- Job: press a specimen slide onto the glass stage plate of a stereo microscope, gently enough to move the slide by hand.
- Datum: centre of the top of the pivot post that carries it.
- Post: 6.5 mm across, with an M3 thread. A knurled screw with a 6 mm seat clamps the blade on it.
- Glass plate: its surface lies 6 mm below the datum. The blade should touch it about 48 mm in front of the post.
- Force: about 1 N on the bare plate.
- Slides are 1 mm thick and are pushed in from the front, against the blade's free end.
- The blade swings aside with its post, so that the plate can be lifted out.
- Wiped with 70% ethanol; 5 to 40 °C.
- Quantity: 4,000 a year.

A light, repeatable force over a long reach calls for a thin leaf spring. It is laser-cut from 0.4 mm spring-hard stainless, which also stands ethanol, and then bent.

The blade is 7 mm wide, which leaves 1.9 mm beside the 3.2 mm screw hole. A flat root lies on the post. From there a 42 mm arm slopes down at 8.2 degrees and so drops the 6 mm to the glass.

That is the fitted shape. Free, the blade is bent 6 degrees further, so the glass lifts its end by 4.4 mm. Over the 45 mm beyond the clamp this gives 3 x 193,000 x 0.037 x 4.4 / 45³ = 1.0 N. A 1 mm slide raises it to 1.3 N, and the stress to 1.3 x 45 / 0.187 = 310 MPa, well within spring-hard 301.

The toe curls up by 35 degrees. Its tip stands 1.4 mm above the glass, so a 1 mm slide runs under it instead of hitting the edge.

CAD program (OpenSCAD, mm):

```openscad
// Clip blade.

$fn = 96;

CLIP_T = 0.4;
CLIP_W = 7;
CLIP_ROOT = 6;
CLIP_ARM = 42;
CLIP_TIP = 2.5;
CLIP_SLOPE = 8.2;
CLIP_CURL = 35;
CLIP_R = 2;

HOLE_D = 3.2;
BEND_STEPS = 12;

function polar(r, a) = r * [cos(a), sin(a)];

function arc(c, r, from, to) =
    [for (i = [0:BEND_STEPS]) c + polar(r, from + (to - from) * i / BEND_STEPS)];

// centres of the two bends, in the YZ plane
bend_r = CLIP_R + CLIP_T / 2;
knee = [-CLIP_ROOT, CLIP_T / 2 - bend_r];
toe = knee + polar(2 * bend_r, 90 + CLIP_SLOPE) + polar(CLIP_ARM, 180 + CLIP_SLOPE);

// One face of the strip from root to tip, offset from its middle line
function face(offs) =
    let (
        toe_end = CLIP_SLOPE - 90 - CLIP_CURL,
        curl = arc(toe, bend_r - offs, CLIP_SLOPE - 90, toe_end)
    )
    concat(
        [[CLIP_W / 2, CLIP_T / 2 + offs]],
        arc(knee, bend_r + offs, 90, 90 + CLIP_SLOPE),
        curl,
        [curl[BEND_STEPS] + polar(CLIP_TIP, toe_end - 90)]
    );

module profile() {
    top = face(CLIP_T / 2);
    bottom = face(-CLIP_T / 2);
    polygon(concat(top, [for (i = [len(bottom) - 1:-1:0]) bottom[i]]));
}

module bore(d, depth, lead = 1) {
    translate([0, 0, -depth])
        cylinder(d = d, h = depth + lead);
}

difference() {
    rotate([90, 0, 90])
        linear_extrude(CLIP_W, center = true)
            profile();
    translate([0, 0, CLIP_T])
        bore(HOLE_D, 1);
}
```
